Beginners fly this toy quadcopter into curtains. Each rotor needs a bumper that the owner fits and removes without tools. Datum: the rotor's axis, x outward along the arm, z above the floor, in mm.

- Rotor: radius 22.9, blades between z 24.1 and 27.
- The motor pod has a dovetail on its outer side, half width 1.5 at x 3.7 and 2.3 at x 5.15 at z 10.5, widening upward by 0.6° a side to z 13.5. Below z 10.5 it runs on down the motor's foot cup, with the same taper, to z 3.2. Behind it pod and cup are round, up to 4.45 in radius.
- Above it is a catch 2.3 wide that slopes out to x 6.1 and has a flat top at z 17.6.
- The bumper goes on from below.
- Protect the outer quarter of the circle, within 35 of the axis.
- A push of 0.5 N must not break it or let the blades touch.
- The same piece fits all four rotors: 800,000 a year.

A bumper that is bent again and again and snaps on wants polypropylene, moulded in one piece. A slide forms the clip's window.

The rail is an 89.5° arc of 31 mm radius, 1.55 x 1.65 mm, at the blades' height. Its inner face clears the tips by 7.3 mm. Two struts of 1.2 x 1.4 mm run flat under the rotor at z 12 to 13.4, turn up near its tips and pass outside them.

A push of 0.5 N on the rail's middle gives 0.25 N x 13.4 mm / 0.35 mm³ = 10 MPa in each strut. On the rail's end the nearer strut sees about 25 MPa and may let the rail reach the blades. That needs a test; thicker struts would add mass at the craft's rim.

The saddle's socket has the dovetail's taper but is 0.04 mm tighter a side, so it wedges without rattle. A 0.92 mm clip snaps over the catch.

The model, in FreeCAD:

```python
"""Guard."""

import math
import FreeCAD as App
import Part
from FreeCAD import Vector

DRAFT = 0.7
PLAY = 0.1
SIDES = (1, -1)
DECK_Z = 10.4
ARM_UNDER = DECK_Z + PLAY
DOVETAIL, DOVETAIL_DRAFT, DOVETAIL_GRIP = [(5.15, 2.3), (3.7, 1.5)], 0.6, 0.04  # a taper, on which the guard wedges as it clicks
BARB_TOP, BARB_W = 17.6, 2.3
RAIL_R, RAIL_W, RAIL_H, RAIL_TOP, RAIL_SPAN, RAIL_EDGE_R = 31, 1.55, 1.65, 26.9, 89.5, 0.45
STRUT_FOOT, STRUT_ANGLE, STRUT_KNEE, STRUT_KNEE_R, STRUT_RUN = (5.4, 3.4), 24.4, 17.8, 5.5, 24.3
STRUT_W, STRUT_T, STRUT_EDGE_R = 1.2, 1.4, 0.3
SADDLE_PLAN = [(6.4, 4.1, 0.4), (4.3, 4.1), (3.45, 2.95), (4.25, 1.7)]
SADDLE_UNDER, SADDLE_TOP = 8.6, 13.4
CLIP_X, CLIP_T, CLIP_HALF, CLIP_TOP, CLIP_R, CLIP_EDGE_R = 5.4, 0.92, 2.3, 18.8, 0.8, 0.25

Z_AXIS = Vector(0, 0, 1)
XZ = App.Rotation(Vector(1, 0, 0), 90)
YZ = App.Rotation(Vector(1, 1, 1), 120)


def both(half):
    """A whole outline from its half at +x."""
    return [*half, *((-p[0], *p[1:]) for p in reversed(half) if p[0])]


def both_y(half):
    """A whole outline from its half at +y."""
    return [*half, *((p[0], -p[1], *p[2:]) for p in reversed(half) if p[1])]


def tan(angle):
    return math.tan(math.radians(angle))


def outline(points, plane, inset=0.0):
    """A wire through the points, moved in by inset, with their corner radii."""
    ring = [Vector(p[0], p[1], 0) for p in points]
    hand = math.copysign(1, sum(a.cross(b).z for a, b in zip(ring, ring[1:] + ring[:1])))
    corners = []
    for k, p in enumerate(points):
        come = (ring[k] - ring[k - 1]).normalize()
        go = (ring[(k + 1) % len(ring)] - ring[k]).normalize()
        turn = math.atan2(come.cross(go).z, come.dot(go))
        inward = Vector(0, 0, hand).cross(come + go).normalize()
        corner, convex = ring[k] + inward * (inset / math.cos(turn / 2)), math.copysign(1, turn * hand)
        r = max(p[2] - convex * inset, 0.15) if len(p) > 2 else 0
        run = r * math.tan(abs(turn) / 2)
        corner_points = (corner - come * run, corner + inward * (convex * r * (1 / math.cos(turn / 2) - 1)), corner + go * run)
        corners.append([plane.multVec(v) for v in corner_points])
    edges = []
    for k, (start, middle, end) in enumerate(corners):
        edges.append(Part.LineSegment(corners[k - 1][2], start).toShape())
        if (end - start).Length > 1e-6:
            edges.append(Part.Arc(start, middle, end).toShape())
    return Part.Wire(edges)


def drafted(points, z0, z1, inset=0.0, draft=DRAFT):
    """Feature: the outline raised or sunk from z0 to z1, narrowing by its draft."""
    start = outline(points, App.Placement(Vector(0, 0, z0), App.Rotation()), inset)
    end = outline(points, App.Placement(Vector(0, 0, z1), App.Rotation()), inset + abs(z1 - z0) * tan(draft))
    return Part.makeLoft([start, end], True, True)


def along_x(profile, x0, x1):
    """Feature: a profile (y, z) extruded from x0 to x1."""
    return Part.Face(outline(profile, App.Placement(Vector(x0, 0, 0), YZ))).extrude(Vector(x1 - x0, 0, 0))


def along_y(profile, y0, y1):
    """Feature: a profile (x, z) extruded from y0 to y1."""
    return Part.Face(outline(profile, App.Placement(Vector(0, y0, 0), XZ))).extrude(Vector(0, y1 - y0, 0))


def rectangle(x0, x1, y0, y1):
    return [(x0, y0), (x1, y0), (x1, y1), (x0, y1)]


def clip_window():
    return rectangle(-BARB_W / 2 - PLAY, BARB_W / 2 + PLAY, SADDLE_TOP + 0.1, BARB_TOP + PLAY)


def dovetail_socket():
    """Feature: the saddle's socket, which has the taper of the pod's dovetail and is a little tighter."""
    inset = (ARM_UNDER - SADDLE_TOP) * tan(DOVETAIL_DRAFT) + DOVETAIL_GRIP
    return drafted(both_y(DOVETAIL), SADDLE_TOP, SADDLE_UNDER, inset, DOVETAIL_DRAFT)


under, foot = RAIL_TOP - RAIL_H, SADDLE_TOP - STRUT_T
slope = math.atan2(under - foot, STRUT_RUN - STRUT_KNEE)
across, knee = STRUT_T / math.sin(slope) / 2, STRUT_T * math.tan(slope / 2)
rise = 0.5 / math.tan(slope)
profile = [(-0.4, SADDLE_TOP), (STRUT_KNEE + across - knee, SADDLE_TOP, STRUT_KNEE_R - STRUT_T), (STRUT_RUN - across + rise, under + 0.5), (STRUT_RUN + across - 0.4, under + 0.5),
           (STRUT_RUN + across - 0.4, under - 0.4 * math.tan(slope), 1), (STRUT_KNEE + across, foot, STRUT_KNEE_R), (2, foot, 1.2), (0.6, foot - 1.2), (-0.4, foot - 1.2)]
strut = along_y(profile, -STRUT_W / 2, STRUT_W / 2)
strut = strut.makeFillet(STRUT_EDGE_R, [e for e in strut.Edges if abs(e.CenterOfMass.y) > STRUT_W / 4 and e.CenterOfMass.x > 0.5 and e.CenterOfMass.z < under + 0.4])

clip = along_x(both([(CLIP_HALF, SADDLE_TOP - 0.6), (CLIP_HALF - 0.1, CLIP_TOP, CLIP_R)]), CLIP_X - 1, CLIP_X + 2)
clip = clip.common(along_y([(CLIP_X, SADDLE_TOP - 0.6), (CLIP_X + CLIP_T + 0.03, SADDLE_TOP - 0.6), (CLIP_X + CLIP_T - 0.03, CLIP_TOP), (CLIP_X + 0.3, CLIP_TOP), (CLIP_X + 0.06, CLIP_TOP - 0.5)], -3, 3))
clip_front = max(clip.Faces, key=lambda f: f.CenterOfMass.x)
clip = clip.makeFillet(CLIP_EDGE_R, [e for e in clip_front.Edges if e.CenterOfMass.z > SADDLE_TOP])

rail_section = [(x, z, RAIL_EDGE_R) for x, z in rectangle(RAIL_R - RAIL_W / 2, RAIL_R + RAIL_W / 2, RAIL_TOP - RAIL_H, RAIL_TOP)]
rail_start = App.Placement(Vector(0, 0, 0), App.Rotation(Z_AXIS, -RAIL_SPAN / 2) * XZ)
rail = Part.Face(outline(rail_section, rail_start)).revolve(Vector(0, 0, 0), Z_AXIS, RAIL_SPAN)
rail_faces = sorted(rail.Faces, key=lambda f: f.CenterOfMass.y)
rail = rail.makeFillet(RAIL_EDGE_R - 0.1, rail_faces[0].Edges + rail_faces[-1].Edges)

struts = []
for way in SIDES:
    place = App.Placement(Vector(STRUT_FOOT[0], way * STRUT_FOOT[1], 0), App.Rotation(Z_AXIS, way * STRUT_ANGLE))
    struts.append(strut.transformed(place.toMatrix()))
guard = rail.multiFuse(struts).removeSplitter()

# Saddle that wedges on the pod's dovetail, and the clip that snaps over its barb
guard = guard.fuse(drafted(both_y(SADDLE_PLAN), SADDLE_TOP, SADDLE_UNDER)).removeSplitter()
guard = guard.cut(dovetail_socket())
guard = guard.fuse(clip).removeSplitter()
guard = guard.cut(along_x(clip_window(), CLIP_X - 1, CLIP_X + 2)).removeSplitter()

result = guard
Part.show(result)
```
